Forked housing at the end of a robot's forearm; a tilting unit hangs in it. Origin on the tilt axis, mid-width; x right along it, y forward, z up, mm.
- Forearm: face y −410, 116 spigot, ten M12 on a 140 circle, cables through a 100 bore.
- Tilting unit: 184 wide, sweeps radius 183 at the rear; its lugs, 45 off mid-plane, stop at ±131.5° on 4 mm pads bonded to this housing.
- Two bearings 100 × 140 × 16, outer faces x ±120, each with a 120 oil seal inside it and a 170 clamp ring on twelve M5, 156 circle.
- Right side, in oil: 243 wheel on the axis, teeth x 123 to 157; 60 × 19 bush at (y −142, z −24) and 47 × 14 bearing at (−219, 30), both with their outer faces at x 120.
- Motor at (−288, 0), shaft right: 120 square, 228 long, 80 pilot.
- Left side: cables, dry.

Peaks: tilt 2.9 kN m, roll 3.4. Make 3,000 yearly.

Gears in oil on one side, dry cables on the other and a motor between them: three rooms, so three cores in one sand casting. Ductile iron keeps the bearing and gear centres true under load. The pattern parts at z 0, and the long faces lean 1.1°.

The fork opens 190 mm, 3 mm clear of the tilting unit on each side, and its root lies 190 mm behind the axis, outside the 183 mm sweep. Each cheek has a 25 mm floor, from x 95 to 120, which is thick enough for the 16 mm bearing and its seal. The motor lies across the body and seats on the back of the right-hand floor, so one wall holds the motor and the inner gear bearings.

The right cheek is rounded to 140 mm at the front because the 243 mm wheel turns in it; the left needs only 127. Both rooms open outwards at x ±160 on rims for covers. Cast wedges inside the fork carry the end stops.

CAD program (FreeCAD, mm):

```python
"""Wrist housing."""

import math
import FreeCAD as App
import Part
from FreeCAD import Vector

RANGE = {1: (-170, 170), 2: (-65, 85), 3: (-180, 70), 4: (-300, 300), 5: (-130, 130), 6: (-360, 360)}
STOCK = 4
LEAN = 1.1
PITCH = {3: 0.5, 4: 0.7, 5: 0.8, 6: 1, 8: 1.25, 10: 1.5, 12: 1.75, 16: 2, 20: 2.5, 24: 3}
TOOLING = 7  # holes by which a casting is screwed to the mill's plate
DOWEL = (10, 24)  # clocks each link on the one that drives it
ZERO = 8  # reamed holes in both links of an axis, which a gauge pin lines up at its zero
TUBE_FLANGE_R = 120
FIRST, SECOND, LAST_MODULE, LAST_PINION = (1.5, 17, 83), (2, 17, 77), 3, 17
MAIN_TEETH = {4: 92, 5: 79}
TRAIN_WAYS = {4: (215.5, 148, 82), 5: (189.5, 145, 203.5)}  # from each shaft to the next, starting at the axis
GEAR_FLOOR = 25
COVER_DOWEL = (8, 24)
FAST_BEARING = (20, 47, 14)
BUSH_D, BUSH_DEPTH, ECCENTRIC = 60, 19, 0.2
SPINDLE_THREAD = 8
SPINDLE_SEAT = GEAR_FLOOR - 1
WRIST_REAR, FORK_HALF, FORK_ROOT, WRIST_FLOOR, WRIST_SPLIT, WRIST_RIM = -410, 95, -190, 120, 160, 17
CHEEKS = {1: (140, 118, -205), -1: (127, 114, -270)}  # right and left: front radius, rear radius, rear centre
WRIST_ROWS = [(WRIST_REAR - STOCK, -119, 119, 119, 116), (-392, -120, 119, 119, 114), (-355, -129, 124, 117, 100), (-300, -146, 138, 113, 80), (-256, -150, 148, 106, 62),
              (-227, -150, 150, 90, 46), (-204, -150, 150, 62, 30), (FORK_ROOT, -150, 150, 34, 20)]  # its body: place, left and right side, half height, corner
WRIST_WAY, WRIST_SPIGOT, WRIST_BOLT_R = 100, 116, 70  # the wrist is screwed on from inside the forearm
TILT_BEARING = (100, 140, 16)
RETAINER, RETAINER_GAP = (128, 170, 8), 0.2  # clamps that bearing's split outer ring, which stands proud of its seat
STRIKER, STOP_PAD, STOP_5_X = (45, 93, 91), (46, 10, 4), 83.5  # half height, front and side of the tilt housing's lugs; the pads that they strike; their inner edge
ZERO_5 = (84, -36)
MOTOR_5_TURN = 7
LEAD_POST, LINE_POSTS, POST_TOP, COUPLER_AT = (-175, -12), [(-278, 86), (12, 99)], 154, (-135, 52)  # in the cable room: for the clips of motor 6's leads and of the tool line, and its coupler
SMALL_PILOT, SMALL_BOLTS = 80, 46  # of the bought servo motor's flange


def polar(r, angle, centre=(0, 0)):
    return (centre[0] + r * math.cos(math.radians(angle)), centre[1] + r * math.sin(math.radians(angle)))


def ring(r, count, centre=(0, 0), start=None):
    """Evenly spaced points on a circle, the first one half a step round unless a start is given."""
    return [polar(r, (180 / count if start is None else start) + 360 * k / count, centre) for k in range(count)]


def spot(axis, level, point):
    """A point of the plane across an axis: (y, z) across X, (x, z) across Y."""
    u, v = point
    return {"X": Vector(level, u, v), "Y": Vector(u, level, v)}[axis[-1]]


def sign(side):
    return -1 if side[0] == "-" else 1


def way(side):
    return spot(side, sign(side), (0, 0))


def outline(points, less=0):
    """A closed wire through points, or less inside them; a third number rounds that corner."""
    corners = [Vector(p[0], p[1], 0) for p in points]
    turn = 1 if sum(p.x * q.y - p.y * q.x for p, q in zip(corners, corners[1:] + corners[:1])) > 0 else -1
    rounds = []
    for k, corner in enumerate(corners):
        a = (corner - corners[k - 1]).normalize()
        b = (corners[(k + 1) % len(corners)] - corner).normalize()
        bend = turn * (a.x * b.y - a.y * b.x) / (1 + a.dot(b))  # positive where the corner points outward
        inward = Vector(-a.y, a.x, 0) * turn
        corner = corner + (inward - a * bend) * less
        if len(points[k]) > 2:
            r = points[k][2] - math.copysign(less, bend)
            start, end = corner - a * (r * abs(bend)), corner + b * (r * abs(bend))
            centre = start + inward * math.copysign(r, bend)
            rounds.append((start, centre + (corner - centre).normalize() * r, end))
        else:
            rounds.append((corner, None, corner))
    edges = []
    for k, (start, middle, end) in enumerate(rounds):
        if middle is not None:
            edges.append(Part.Arc(start, middle, end).toShape())
        edges.append(Part.LineSegment(end, rounds[(k + 1) % len(rounds)][0]).toShape())
    return Part.Wire(edges)


def oblong(u0, u1, v0, v1, r=0):
    return [(u, v, r) if r else (u, v) for u, v in ((u0, v0), (u1, v0), (u1, v1), (u0, v1))]


def lean(height, draft=LEAN):
    return height * math.tan(math.radians(draft))


def leaning(u0, u1, half, r=0):
    """The corners of an oblong whose sides lean in from a parting at v = 0."""
    upper = [(u1 - lean(half), half), (u0 + lean(half), half)]
    return [(*p, r) if r and p[1] else p for p in ((u1, 0), *upper, (u0, 0), *[(u, -v) for u, v in upper[::-1]])]


def belt(front, nose, rear, tail):
    """A closed wire round two circles."""
    du, dv = nose[0] - tail[0], nose[1] - tail[1]
    w = math.degrees(math.atan2(dv, du))
    a = 90 + math.degrees(math.asin((front - rear) / math.hypot(du, dv)))
    n0, n1, n2 = [Vector(*polar(front, w + angle, nose), 0) for angle in (-a, 0, a)]
    t0, t1, t2 = [Vector(*polar(rear, w + angle, tail), 0) for angle in (a, 180, -a)]
    return Part.Wire([Part.Arc(n0, n1, n2).toShape(), Part.LineSegment(n2, t0).toShape(),
                      Part.Arc(t0, t1, t2).toShape(), Part.LineSegment(t2, n0).toShape()])


def across(axis, level):
    return {"X": App.Placement(Vector(level, 0, 0), App.Rotation(Vector(1, 1, 1), 120)),
            "Y": App.Placement(Vector(0, level, 0), App.Rotation(Vector(1, 0, 0), 90)),
            "Z": App.Placement(Vector(0, 0, level), App.Rotation())}[axis]


def slab(shape, axis, start, end, far=None, edge=0):
    """A wire extruded along an axis, or drafted to another one at the far end, and the edge of that end rounded."""
    height = start - end if axis == "Y" else end - start
    if far is None:
        solid = Part.Face(shape).extrude(Vector(0, 0, height))
    else:
        solid = Part.makeLoft([shape, far.translated(Vector(0, 0, height))], True, True)
    if edge:
        solid = solid.makeFillet(edge, [e for e in solid.Edges if abs(e.CenterOfMass.z - height) < 1e-4])
    return solid.transformed(across(axis, start).toMatrix())


def spun(profile, side, level=0, point=(0, 0)):
    """A profile of (radius, height) revolved about an axis that looks toward side."""
    solid = Part.Face(outline(profile)).revolve(Vector(0, 0, 0), Vector(0, 1, 0), 360)
    return solid.transformed(App.Placement(spot(side, level, point), App.Rotation(Vector(0, 1, 0), way(side))).toMatrix())


def along_rim(shape, distance, count, shift=0.5):
    """Evenly spaced points at a distance inside an outline."""
    rim = shape.makeOffset2D(-distance).Wires[0]
    return [(round(p.x, 1), round(p.y, 1)) for p in rim.discretize(Number=2 * count + 1)[int(2 * shift):-1:2]]


def mill(side, level, u0, u1, v0, v1, over):
    """A rectangle milled down to level; over is the metal that stands above it."""
    return [slab(outline(oblong(u0, u1, v0, v1)), side[1], level, level + sign(side) * (over + 1))]


def face(side, level, d, core, over):
    """A ring from core to d milled down to level."""
    return [spun([(core / 2, 0), (d / 2, 0), (d / 2, over + 1), (core / 2, over + 1)], side, level)]


def bore(side, level, at, d, depth, over=0, lead=0, point=0):
    """Round holes; lead is a lead-in chamfer, point the height of the drill's point."""
    r, top = d / 2, over + 1
    mouth = [(r, -lead), (r + lead, 0), (r + lead, top)] if lead else [(r, top)]
    return [spun([(0, -depth - point), (r, -depth), *mouth, (0, top)], side, level, p) for p in at]


def stepped(side, level, at, d, depth, core, bottom):
    """Holes finished to depth, and drilled narrower down to the bottom."""
    profile = [(0, -bottom), (core / 2, -bottom), (core / 2, -depth), (d / 2, -depth), (d / 2, 1), (0, 1)]
    return [spun(profile, side, level, p) for p in at]


def tap(side, level, at, d, depth, pitch=0):
    pitch = pitch or PITCH[d]
    return stepped(side, level, at, d, depth, round((d - pitch) * 20) / 20, depth + 2 * pitch)


def dowel_holes(side, level, points, dowel=DOWEL):
    """Each of two pieces takes half of a dowel."""
    depth = dowel[1] / 2 + 0.5
    return stepped(side, level, points, dowel[0], depth, dowel[0] - 0.3, depth + 1)


def train_centres(axis):
    """Slow countershaft, fast countershaft and motor of a spur train."""
    gaps = (LAST_MODULE * (LAST_PINION + MAIN_TEETH[axis]) / 2, SECOND[0] * sum(SECOND[1:]) / 2, FIRST[0] * sum(FIRST[1:]) / 2)
    points = [(0, 0)]
    for gap, angle in zip(gaps, TRAIN_WAYS[axis]):
        points.append(polar(gap, angle, points[-1]))
    return points[1:]


def bush_centre(axis):
    return polar(ECCENTRIC, TRAIN_WAYS[axis][0] - 90, train_centres(axis)[0])


MIDDLE, SIDE = [(0, 0)], {1: "+X", -1: "-X"}
SLOW_5, FAST_5, MOTOR_5 = train_centres(5)


def cheek(s, less=0):
    front, rear, centre = CHEEKS[s]
    return belt(front - less, (0, 0), rear - less, (centre, 0))


CHEEK_BOLTS = {s: along_rim(cheek(s), WRIST_RIM / 2 + 1.5 * (s < 0), 10) for s in SIDE}
CHEEK_DOWELS = along_rim(cheek(1), WRIST_RIM / 2, 2, 0)
WRIST_BOLTS, WRIST_DOWEL = [polar(WRIST_BOLT_R, s * (90 + 26 * k)) for s in SIDE for k in range(-2, 3)], [(WRIST_BOLT_R, 0)]
WRIST_HOLLOW = (83, 107, WRIST_REAR + 16)  # a ring that lightens its rear face: radii and floor
RETAINER_BOLTS = ring(78, 12)
COUPLER_BOLTS = [(-28, 30), (-28, -30)]
WRIST_PAD = 132
MOTOR_5_BOLTS = ring(math.hypot(SMALL_BOLTS, SMALL_BOLTS), 4, MOTOR_5, 45 + MOTOR_5_TURN)
STOP_5_ANGLE = RANGE[5][1] + 1.5
STOP_5_FACE = [polar(STRIKER[0] + STOP_PAD[2] + back, STOP_5_ANGLE + 90, polar(STRIKER[1] - k * STOP_PAD[0], STOP_5_ANGLE)) for k, back in ((1, 0), (0, 0), (0, 12))]  # the upper half of the wedge on each cheek
WRIST_DRAINS = ring(36, 12)  # from the motor's room into the fork
CHEEK_DRAINS = [(y, s * z) for y, z in ((68, 68), (-170, 88)) for s in SIDE]  # through both cheeks; those of the gear room are plugged


def wrist_cuts():
    """What is machined away."""
    tools = bore("+Y", FORK_ROOT, WRIST_DRAINS, TOOLING, 36)  # tooling holes
    for s, side in SIDE.items():
        tools += bore(side, s * WRIST_FLOOR, CHEEK_DRAINS, TOOLING, GEAR_FLOOR + 2)  # tooling holes
    tools += tap("+X", WRIST_FLOOR, CHEEK_DRAINS, 10, GEAR_FLOOR + 2, pitch=1)  # plugs
    for s, side in SIDE.items():
        tools += mill(side, s * WRIST_SPLIT, -400, 155, -155, 155, over=STOCK)  # cover face
        tools += bore(side, s * WRIST_FLOOR, MIDDLE, 120, GEAR_FLOOR + 1)  # seal seat
        tools += face(side, s * (WRIST_FLOOR - RETAINER_GAP), RETAINER[1] + 4, core=104, over=2)  # retainer face
        tools += bore(side, s * WRIST_FLOOR, MIDDLE, *TILT_BEARING[1:], lead=1)  # bearing seat
        tools += tap(side, s * WRIST_FLOOR, RETAINER_BOLTS, 5, 11)  # retainer screws
        tools += tap(side, s * WRIST_SPLIT, CHEEK_BOLTS[s], 6, 16)  # cover screws
    tools += bore("+X", WRIST_SPLIT, MIDDLE, 246.4, WRIST_SPLIT - WRIST_FLOOR - 2.4)  # room for the wheel
    tools += bore("+X", WRIST_FLOOR, [bush_centre(5)], BUSH_D, BUSH_DEPTH, lead=0.5)  # seat of the bearing bush
    tools += bore("+X", WRIST_FLOOR - BUSH_DEPTH, [bush_centre(5)], SPINDLE_THREAD + 0.2, 9)  # setting spindle
    tools += bore("-X", WRIST_FLOOR - (SPINDLE_SEAT + 2), [bush_centre(5)], 18, 2)  # spot face for the spindle nut
    tools += tap("-X", -WRIST_FLOOR, [bush_centre(5)], 20, GEAR_FLOOR + 3, pitch=1.5)  # way for the spindle key
    tools += tap("-X", -POST_TOP, [LEAD_POST], 5, 12)  # lead clips
    tools += tap("-X", -POST_TOP, LINE_POSTS, 8, 18)  # line clips
    tools += tap("-X", -WRIST_FLOOR, [(COUPLER_AT[0] + x, COUPLER_AT[1] + z) for x, z in COUPLER_BOLTS], 6, 14)  # coupler angle
    tools += tap("+X", WRIST_PAD, [(-353, s * 22) for s in (1, -1)], 8, 12)  # holes for equipment
    tools += bore("+X", WRIST_FLOOR, [FAST_5], *FAST_BEARING[1:], lead=0.5)  # fast shaft bearing
    tools += bore("+X", WRIST_FLOOR - FAST_BEARING[2], [FAST_5], 38, 1)  # relief
    tools += bore("+X", WRIST_FLOOR, [MOTOR_5], 34, 30)  # way for the pinion
    tools += dowel_holes("+X", WRIST_SPLIT, CHEEK_DOWELS, COVER_DOWEL)
    tools += mill("-X", FORK_HALF, MOTOR_5[0] - 63, MOTOR_5[0] + 63, MOTOR_5[1] - 63, MOTOR_5[1] + 63, over=3)  # motor seat
    tools += bore("-X", FORK_HALF, [MOTOR_5], SMALL_PILOT, 9, over=3, lead=1)  # motor pilot
    tools += tap("-X", FORK_HALF, MOTOR_5_BOLTS, 8, 17.5)  # motor screws
    tools += face("-Y", WRIST_REAR, 2 * TUBE_FLANGE_R + 8, core=WRIST_WAY - 4, over=STOCK)  # arm face
    tools += bore("-Y", WRIST_REAR, MIDDLE, WRIST_SPIGOT, 7, lead=1)  # arm register
    tools += tap("-Y", WRIST_REAR, WRIST_BOLTS, 12, 24)  # arm screws
    tools += dowel_holes("-Y", WRIST_REAR, WRIST_DOWEL)
    tools += bore("-X", -WRIST_FLOOR, [ZERO_5], ZERO, GEAR_FLOOR + 1, point=0.3 * ZERO)  # zero gauge
    return tools


def wrist_outside():
    """It is parted at z = 0."""
    rows = [outline(leaning(left, right, half, r)).transformed(across("Y", y).toMatrix()) for y, left, right, half, r in WRIST_ROWS]
    body = Part.makeLoft(rows, True, False, False, 8)
    body = body.common(slab(outline(leaning(2 * WRIST_REAR, FORK_ROOT - 0.5, 150)), "X", -200, 200))
    more = []
    for s in (1, -1):
        side = slab(cheek(s), "X", s * (WRIST_SPLIT + STOCK), s * (FORK_HALF - 0.5), edge=22)
        more.append(side.common(slab(outline(leaning(*sorted((s * FORK_HALF, s * 200)), 150)), "Y", -400, 150)))
        more.append(slab(outline(STOP_5_FACE + [(y, -z) for y, z in STOP_5_FACE[::-1]]), "X", s * (FORK_HALF + 3), s * STOP_5_X))  # end stops of axis 5
        pad = oblong(100, WRIST_PAD, -370, -336, 10)
        more.append(slab(outline(pad), "Z", 0, s * 38, outline(pad, lean(38)), 7))  # pad for equipment
    return body.multiFuse(more)


def cheek_room(s):
    """The gear room or the cable room."""
    less, height = WRIST_RIM - 0.5, WRIST_SPLIT + 20 - WRIST_FLOOR
    room = slab(cheek(s, less), "X", s * (WRIST_SPLIT + 20), s * WRIST_FLOOR, cheek(s, less + lean(height, 1)), 2)
    if s < 0:
        foot, height = 1 - WRIST_FLOOR, POST_TOP + 1 - WRIST_FLOOR
        slim = 12 - lean(height, 4)
        posts = [Part.makeCone(12, slim, height, Vector(foot, *LEAD_POST), Vector(-1, 0, 0))]
        for y, z in LINE_POSTS:
            posts.append(slab(belt(12, (y, z + 20), 12, (y, z)), "X", foot, -POST_TOP, belt(slim, (y, z + 20), slim, (y, z))))
        room = room.cut(posts)
    return room


def motor_5_room():
    """With the way for the cables from the arm."""
    (y, z), (inner, outer, floor) = MOTOR_5, WRIST_HOLLOW
    room = slab(outline(leaning(y - 73, y + 73, 72, 27)), "X", -WRIST_FLOOR - 5, FORK_HALF + 2)
    room = room.cut(slab(outline(oblong(y - 60, y + 60, z - 60, z + 60, 22)), "X", FORK_HALF + 5, FORK_HALF - 3))
    more = [spun([(0, y), (WRIST_WAY / 2, y), (WRIST_WAY / 2, WRIST_REAR - STOCK), (inner - 1, WRIST_REAR - STOCK), (inner, floor, 5), (outer, floor, 5), (outer + 2, WRIST_REAR - 20), (0, WRIST_REAR - 20)], "+Y")]
    cables = [(-40, -392), (-66, -392), (-90, -374, 0.005), (-112, -368), (-124, -352), (-124, -335), (-40, -335)]  # the draft widens the round of its inner corner
    for s in (1, -1):
        more.append(slab(outline(cables), "Z", 0, s * 30, outline(cables, lean(30))))
    more.append(slab(outline(leaning(-84, 84, 95, 40)), "Y", WRIST_REAR, 0).common(slab(outline(leaning(y - 68, y + 68, 94, 50)), "X", -90, 90)))
    return room.multiFuse(more)


blank = wrist_outside().cut([cheek_room(1), cheek_room(-1), motor_5_room()])

result = blank.cut(wrist_cuts()).removeSplitter()
Part.show(result)
```
